A flooded robot that swims and flies needs a body along its back that displaces at least 140 cm³, keeps it upright in fresh and sea water to 1 m deep, and holds its battery down. From the midpoint between the wing hinges, with x forward and z up, it rests on three posts 6.4 mm in diameter with M2 threads, their tops at z = 14, at x = -35.2, y = ±18 and at x = -124, y = 0; the battery and its trim blocks form a row 24 mm wide from x = -12 to -108, between z = 6.2 and 26.2. The wings rise 35 degrees about axes 12.5 mm to each side and must not touch it; it should weigh little, pass cleanly through air, and come off for battery changes, and ten are made a year.

Closed-cell foam gives the volume for little weight and does not fill with water. At ten a year I mill it from block, which needs no mould and lets the technician pare it to trim.

The section is a half-round on a 6 mm straight skirt. In plan it has a blunt nose at x = 11, is widest at x = -36 with 30.5 mm to each side, and tapers to 8 mm at x = -132. At z = 14 the mid-plane of a spar raised 35 degrees stands 12.5 + 14 / tan 35° = 32.5 mm out. The cloth lies about 1.6 mm above that plane, which brings it in to just under 30 mm. It would strike square lower edges, 30.5 mm out, by about 0.8 mm. Both edges are therefore chamfered from x = -14 to -77, at the widest place 4 mm inward and 3 mm up, which leaves about 1.8 mm to the cloth. The foam displaces about 142 cm³.

A tunnel 96 x 24 mm, open below, takes the upper part of the battery row. It is 11.9 mm deep where the battery stands 12.2 mm above the posts, so the foam pinches the pack by 0.3 mm and no strap is needed. Three 7 mm wells lead screws and washers down to a 4 mm floor over the posts.

The part in build123d (millimetres):

```python
"""Float. Its underside is at z = 0 here, which is z = 14 on the robot; x and y are the robot's."""

import math
from build123d import *

BOARD_HOLE = 2.5
BATTERY_SIZE, BATTERY_R, RAIL_Z, TUNNEL_X = (46, 24, 20), 3, 6.2, -12
TRIM_L = 10
TRIM_BLOCKS = 5
FLOAT_Z, FLOAT_SKIRT, FLOAT_X, FLOAT_R = 14, 6, (11, -36, -132), (22, 30.5, 8)  # nose, fullest place, tail
FLOAT_POSTS = [(-35.2, 18), (-35.2, -18), (-124, 0)]
FLOAT_FLOOR = 4
FLOAT_WELL_D = 7
FLOAT_PINCH = 0.3
FLOAT_CHAMFER = (4, 3)  # inward and up at the fullest place: clears the raised wings
BELOW, ABOVE = (Align.CENTER, Align.CENTER, Align.MAX), (Align.CENTER, Align.CENTER, Align.MIN)


def bearing_of(a, b):
    return math.degrees(math.atan2(b[1] - a[1], b[0] - a[0]))


def polar(origin, radius, angle):
    return origin[0] + radius * math.cos(math.radians(angle)), origin[1] + radius * math.sin(math.radians(angle))


TUNNEL_L = BATTERY_SIZE[0] + TRIM_BLOCKS * TRIM_L
TUNNEL_DEPTH = RAIL_Z + BATTERY_SIZE[2] - FLOAT_Z - FLOAT_PINCH


def tunnel_outline():
    with BuildSketch() as tunnel:
        with Locations((TUNNEL_X - TUNNEL_L / 2, 0)):
            RectangleRounded(TUNNEL_L, BATTERY_SIZE[1], BATTERY_R)
    return tunnel.sketch


def float_outline():
    """Half of the float, seen from above: a nose of two arcs, and one long arc to the tail."""
    (nose, fullest, tail), (nose_r, full_r, tail_r) = FLOAT_X, FLOAT_R
    length = nose - fullest
    shoulder_r = (length**2 + full_r**2 - 2 * length * nose_r) / (2 * (full_r - nose_r))
    blend = polar((nose - nose_r, 0), nose_r, bearing_of((fullest, full_r - shoulder_r), (nose - nose_r, 0)))
    with BuildSketch() as half:
        with BuildLine():
            TangentArc((nose, 0), blend, tangent=(0, 1))
            TangentArc((fullest, full_r), blend, tangent=(1, 0))
            TangentArc((fullest, full_r), (tail, tail_r), tangent=(-1, 0))
            Polyline((tail, tail_r), (tail, 0), (nose, 0))
        make_face()
    return half.sketch


def float_plan():
    with BuildSketch() as plan:
        add(float_outline())
        mirror(about=Plane.XZ)
    return plan.sketch


with BuildPart() as foam:
    revolve(Pos(0, 0, FLOAT_SKIRT) * float_outline(), Axis((0, 0, FLOAT_SKIRT), (1, 0, 0)), 180)
    extrude(float_plan(), FLOAT_SKIRT, dir=(0, 0, 1))
    inward, up = FLOAT_CHAMFER
    with BuildSketch(Plane.YZ):
        for side in (1, -1):  # each wedge reaches past the foam, below and outside
            Polygon((side * (FLOAT_R[1] - 2 * inward), -up), (side * (FLOAT_R[1] + inward), 2 * up), (side * (FLOAT_R[1] + inward), -up), align=None)
    extrude(amount=-FLOAT_X[2], both=True, mode=Mode.SUBTRACT)
    extrude(tunnel_outline(), TUNNEL_DEPTH, dir=(0, 0, 1), mode=Mode.SUBTRACT)
    with Locations(*[(*at, FLOAT_FLOOR) for at in FLOAT_POSTS]):
        Cylinder(FLOAT_WELL_D / 2, FLOAT_R[1] + FLOAT_SKIRT, align=ABOVE, mode=Mode.SUBTRACT)
        Cylinder(BOARD_HOLE / 2, FLOAT_FLOOR, align=BELOW, mode=Mode.SUBTRACT)

result = foam.part
```
